Behind a window in a breaker's front, a flag has to show whether the contacts are open or closed. Its pivot, a 7.8 mm pin, stands out of a mechanism plate with a collar that keeps the flag 4.15 mm off; measured from that pivot and plate, the window is 22 mm high at the pivot's height and spans 5 to 39 mm from the plate, with its pane 77 mm in front, and a link's pin, pressed in with a spigot knurled to 6.08 mm, sits 54.2 mm behind and 9.6 mm below when closed. Opening lifts that pin and turns the flag by 20.6° within a few hundredths of a second, 10,000 times; 800 flags a year are needed.

The flag is a light lever with a face at its front end. It is laser cut from 2 mm DC01 and folded once, which suits 800 a year without a press tool, then painted red, with a green field on the face.

The face stands 67 mm in front of the pivot, so a turn of 20.6° lowers it by about 24 mm, more than the window's 22 mm. Each position therefore has its own field. The face reaches from 13 mm below the pivot to 37 mm above, and the open position uses nearly all of that height. It is 37 mm wide and covers the window's width.

Red all over, the flag would miss its purpose: the window would show red whether the contacts are open or closed, and a closed breaker could be taken for an open one. The face is therefore green from 12 mm above the pivot to its upper edge, with a white O centred 25 mm above the pivot, and has a white I on the red at the pivot's height. Seen straight on, the window shows the face up to 11 mm above the pivot when closed, and from 13.4 mm upward when open, so each position shows its own colour only. Seen from above, it doesn't: the face lies some 10 mm behind the pane, so when open, red comes into view under the green from about 8° up, and from 45° the window is about half red and shows most of the I. The flag has to be read with the eye at the window's height. The green is sprayed on over a mask and runs round the bend, since the window shows some 3 mm of that too. The signs are 12 mm high and pad printed.

Swung down, its upper edge comes to 75.7 mm in front, 1.3 mm short of the pane.

The pivot hole is 8 mm, loose on its pin. The rear hole is drilled to 6 mm to grip the link's pin.

The model, in OpenSCAD:

```openscad
// Position flag. The origin is on the pivot's axis, in the flag's face toward the mechanism plate, 4.15 mm off that plate.
// X runs to the rear, Y up, and Z toward the plate.
// The face is painted red up to Y = 12 and green above, with a white I at Y = 0 and a white O at Y = 25.
// POSITION_PIVOT, FLAG_HEAD and FLAG_FACE are places in the breaker; only their distances from the pivot shape the flag.

$fn = 96;
eps = 0.01;

O = [0, 0];

function pol(centre, radius, angle) = centre + radius * [cos(angle), sin(angle)];

function arc(centre, radius, from, to, steps = 24) =
    [for (i = [0:steps]) pol(centre, radius, from + (to - from) * i / steps)];

WINDOW_W = 34;
POSITION_Z = 350;
FLAG_T = 2;
FLAG_FACE = -12;
POSITION_PIVOT = [55, POSITION_Z];
FLAG_HEAD = pol(POSITION_PIVOT, 55, -10);

// A lever's arm: two circles and their common tangents.
module arm(a, ra, b, rb) {
    hull() {
        translate(a) circle(ra);
        translate(b) circle(rb);
    }
}

// The section of a sheet folded down at x, with that inside radius.
module folded(x, length, depth, thickness, radius) {
    bend = [x + radius + thickness, -radius - thickness];
    polygon(concat(
        [[x + length, 0]],
        arc(bend, radius + thickness, 90, 180),
        [[x, -depth], [x + thickness, -depth]],
        arc(bend, radius, 180, 90),
        [[x + length, -thickness]]
    ));
}

// Extrudes a sketch from z0 to z1.
module slab(z0, z1) {
    translate([0, 0, z0]) linear_extrude(z1 - z0) children();
}

// A hole right through the web, along Z.
module hole(d, place) {
    translate([place[0], place[1], -FLAG_T - eps])
        cylinder(d = d, h = FLAG_T + 2 * eps);
}

// A flag's web and its face, folded to lie behind the window; the web lies from z = 0 down.
module flag(pivot, low, high) {
    face = FLAG_FACE - pivot[0];
    lap = 1;    // the web runs this far into the folded sheet
    slab(-FLAG_T, 0)
        polygon([
            [face + 14 - lap, low], [face + 14, low], [face + 30, -6], [0, -6],
            [0, 6], [face + 30, 6], [face + 14, high], [face + 14 - lap, high]
        ]);
    rotate([90, 0, 0])
        slab(-high, -low)
            folded(face, 14, WINDOW_W + 3, FLAG_T, FLAG_T);
}

head = FLAG_HEAD - POSITION_PIVOT;

difference() {
    union() {
        flag(POSITION_PIVOT, -13, 37);
        slab(-FLAG_T, 0) arm(O, 9, head, 7);
    }
    hole(8, O);
    hole(6, head);
}
```
